Background: two identical sliding jaws carry the fingers of an air gripper, and a wedge between them drives both. Sizes in mm; X outward from the gripper's centre, Z above its mounting face.

- Body channel: 14.6 wide, floor Z 47. Three grooves a side at Z 49, 53.2 and 57.4, 3.25 deep, 2.71 at the mouth, 15° flanks. The body ends at X 48.
- Travel: 8 outward from closed.
- Cover above: underside Z 64.8, top Z 66.8, out to X 12.4.
- Wedge wing: outer face through X 11, Z 55, sloping outward and down at 40° from Z; 11.4 wide, 4 thick, on a 6 web 3.3 deep.
- Finger: face at Z 67, M5 screws at X 18.5 and 34.5, centring sleeves in 8 H7 seats 2.6 deep.
- Switch cam: 60° dovetail, 3 high, 10.2 wide, adjustable around X 29 to 37.
- Loads: 1,500 N along +Z; up to 1,130 N from the wing when closed, 1,260 N when open.
- 3,000 a year, greased, dry air.

Sliding ribs and a sliding wing both need a hard skin over a tough core, so the jaw is 16MnCr5: milled, ribs broached, case hardened, then ground.

It runs from X 0.5 to 39.7, nearly the longest guide that still stays inside the body when open. At 1,500 N the outer halves of six flanks carry 4 MPa on average. Only these halves can be ground, as the wheel cannot reach the sharp roots. Inner halves at full height would stand proud by the grinding allowance and keep the ground ones from bearing. The inner 1.6 mm of each flank is therefore broached 0.1 mm below the finished flank, which leaves the ribs 2.5 mm thick at the root. The ribs' inner ends are cut back 2.5 mm at 45° as a lead.

The slanted T-slot gives the wing 0.02 mm of play on each face. Behind the wing stand two lips 3 mm thick, which the wing pulls to close the jaw. With 1,260 N on them when open, they bend at about 56 MPa. The slot's side walls, which hold the lips, are the weak spot: they are only 1.35 mm thick, and bending and tension together reach about 460 MPa where no rib backs them. The core yields at about 600 MPa. A further slot clears the wedge's core by 0.3 mm.

The inner end is lowered to Z 64.6 to pass under the cover, and the finger pad starts at X 13, just beyond it. The cam's dovetail opens at the outer end, so the cam slides in from there.

The model, in FreeCAD:

```python
"""Base jaw."""

from math import cos, radians, tan

import FreeCAD as App
import Part
from FreeCAD import Vector


class Bore:
    """A drilled hole: its full diameter's depth, a thread, a flat floor, a 90 degree mouth."""
    def __init__(self, d, depth, tap=0, tap_depth=0, flat=False, mouth=0):
        self.d = d
        self.depth = depth
        self.tap = tap
        self.tap_depth = tap_depth
        self.flat = flat
        self.mouth = mouth


DRILL_POINT = 140
THICK = 42
HEAD_L = 96
JAW_W = 14.4
RIB_TOP_Z, RIB_PITCH, RIB_COUNT = 57.4, 4.2, 3
RIB_ZS = [RIB_TOP_Z - k * RIB_PITCH for k in reversed(range(RIB_COUNT))]
RIB_ROOT, RIB_OUT, RIB_FLANK = 2.7, 3.2, 15  # the ribs' roots are broached sharp, without a radius
RIB_BEARING = 0.5  # the ground, outer share of a flank; the rest is relieved for the wheel
RIB_RELIEF = 0.1  # square to the flank
RIB_LEAD = 2.5
JAW_NOSE_X, JAW_PAD_X, JAW_END_X = 0.5, 13, 39.7
JAW_BOTTOM_Z, JAW_NOSE_Z, JAW_TOP_Z = 47.2, 64.6, 67
JAW_EDGE = 0.5
FINGER_X, FINGER_PITCH = 18.5, 16
FINGER_AT = [(FINGER_X, 0), (FINGER_X + FINGER_PITCH, 0)]
FINGER_HOLE = Bore(4.2, 12.5, tap=5, tap_depth=10)
SLEEVE_SEAT = Bore(8, 2.6, flat=True, mouth=8.6)  # 8 H7 for centring sleeves
WEDGE_ANGLE = 40
WEDGE_W, WEB_W = 11.4, 6
WEDGE_TOP_Z = 55
WING_TOP_X = 11
WING_T = 4
HOOK_GAP = 3.3
WING_PLAY, SIDE_PLAY, WEB_PLAY, LIP_PLAY = 0.02, 0.15, 0.6, 0.3
DOVETAIL_W, DOVETAIL_H, DOVETAIL_ANGLE, DOVETAIL_X = 11, 3.2, 60, 25.5


def prism(points, direction):
    return Part.Face(Part.makePolygon(points + points[:1])).extrude(direction)


def from_top(points, z):
    return [Vector(x, y, z) for x, y in points]


def drill(part, places, hole):
    """The hole feature: cuts the part, straight down from each place."""
    for place in places:
        tools = [Part.makeCylinder(hole.d / 2, hole.depth, place - Vector(0, 0, hole.depth))]
        if hole.tap:
            tools.append(Part.makeCylinder(hole.tap / 2, hole.tap_depth, place - Vector(0, 0, hole.tap_depth)))
        if hole.mouth:
            h = (hole.mouth - hole.d) / 2
            tools.append(Part.makeCone(hole.d / 2, hole.mouth / 2, h, place - Vector(0, 0, h)))
        if not hole.flat:
            h = hole.d / 2 / tan(radians(DRILL_POINT / 2))
            tools.append(Part.makeCone(0, hole.d / 2, h, place - Vector(0, 0, hole.depth + h)))
        for tool in tools:
            part = part.cut(tool)
    return part


def rib_outline(z, flank=0, root=JAW_W / 2):
    """(y, z) corners of the +Y rib at height z."""
    def half(y):
        return RIB_ROOT / 2 + flank - (y - JAW_W / 2) * tan(radians(RIB_FLANK))
    out = JAW_W / 2 + RIB_OUT
    return [(root, z - half(root)), (out, z - half(out)), (out, z + half(out)), (root, z + half(root))]


def guide(width, bottom, top, length, relief=0):
    ribs = []
    for z in RIB_ZS:
        # A rib thinned by the relief, and its ground outer share at full thickness
        for outline in (rib_outline(z, -relief / cos(radians(RIB_FLANK))),
                        rib_outline(z, root=JAW_W / 2 + (1 - RIB_BEARING) * RIB_OUT)):
            rib = prism([Vector(0, y, h) for y, h in outline], Vector(length, 0, 0))
            ribs += [rib, rib.mirror(Vector(0, 0, 0), Vector(0, 1, 0))]
    core = Part.makeBox(length, width, top - bottom, Vector(0, -width / 2, bottom))
    return core.multiFuse(ribs).removeSplitter()


def wing_plane():
    """The outer face of a wing: X runs down the slope, Z out into the jaw."""
    return App.Placement(Vector(WING_TOP_X, 0, WEDGE_TOP_Z), App.Rotation(Vector(0, 1, 0), 90 - WEDGE_ANGLE))


def wing_box(width, height, top):
    """A box along the wing, from that height over its outer face downwards."""
    box = Part.makeBox(HEAD_L, width, height, Vector(-HEAD_L / 2, -width / 2, top - height))
    return box.transformed(wing_plane().toMatrix())


def jaw_outline():
    tip = JAW_W / 2 + RIB_OUT
    front = [(JAW_END_X, tip), (JAW_NOSE_X + RIB_LEAD, tip), (JAW_NOSE_X, tip - RIB_LEAD)]
    return front + [(x, -y) for x, y in reversed(front)]


def dovetail_section(height):
    """The cam's slot along the jaw, from its mouth at Z = 0 up to that height."""
    flare = 1 / tan(radians(DOVETAIL_ANGLE))
    mouth = DOVETAIL_W / 2 - DOVETAIL_H * flare
    return [(mouth, 0), (mouth + height * flare, height), (-mouth - height * flare, height), (-mouth, 0)]


jaw = guide(JAW_W, JAW_BOTTOM_Z, JAW_NOSE_Z, JAW_END_X, relief=RIB_RELIEF)
jaw = jaw.common(prism([Vector(x, y, 0) for x, y in jaw_outline()], Vector(0, 0, JAW_TOP_Z)))

# Finger pad
pad = Part.makeBox(JAW_END_X - JAW_PAD_X, JAW_W, JAW_TOP_Z - JAW_NOSE_Z, Vector(JAW_PAD_X, -JAW_W / 2, JAW_NOSE_Z))
jaw = jaw.fuse(pad).removeSplitter()
jaw = jaw.makeChamfer(JAW_EDGE, [e for e in jaw.Edges if e.CenterOfMass.z > JAW_TOP_Z - 0.01])
jaw = drill(jaw, from_top(FINGER_AT, JAW_TOP_Z), SLEEVE_SEAT)
jaw = drill(jaw, from_top(FINGER_AT, JAW_TOP_Z), FINGER_HOLE)

# Slanted T-slot: the wing's way, the web's way between the lips, and the room for the wedge's core
slot_w = WEDGE_W + 2 * SIDE_PLAY
jaw = jaw.cut(wing_box(slot_w, WING_T + 2 * WING_PLAY, WING_PLAY))
jaw = jaw.cut(wing_box(WEB_W + 2 * WEB_PLAY, THICK, WING_PLAY))
jaw = jaw.cut(wing_box(slot_w, THICK, LIP_PLAY - WING_T - HOOK_GAP))

# Dovetail for the switch cam
section = dovetail_section(DOVETAIL_H)
jaw = jaw.cut(prism([Vector(DOVETAIL_X, y, JAW_BOTTOM_Z + z) for y, z in section], Vector(JAW_END_X, 0, 0)))
slot_end = Part.makeCone(section[0][0], DOVETAIL_W / 2, DOVETAIL_H, Vector(0, 0, 0), Vector(0, 0, 1), 180)
slot_end.rotate(Vector(0, 0, 0), Vector(0, 0, 1), 90)
slot_end.translate(Vector(DOVETAIL_X, 0, JAW_BOTTOM_Z))
jaw = jaw.cut(slot_end)

result = jaw.removeSplitter()
Part.show(result)
```
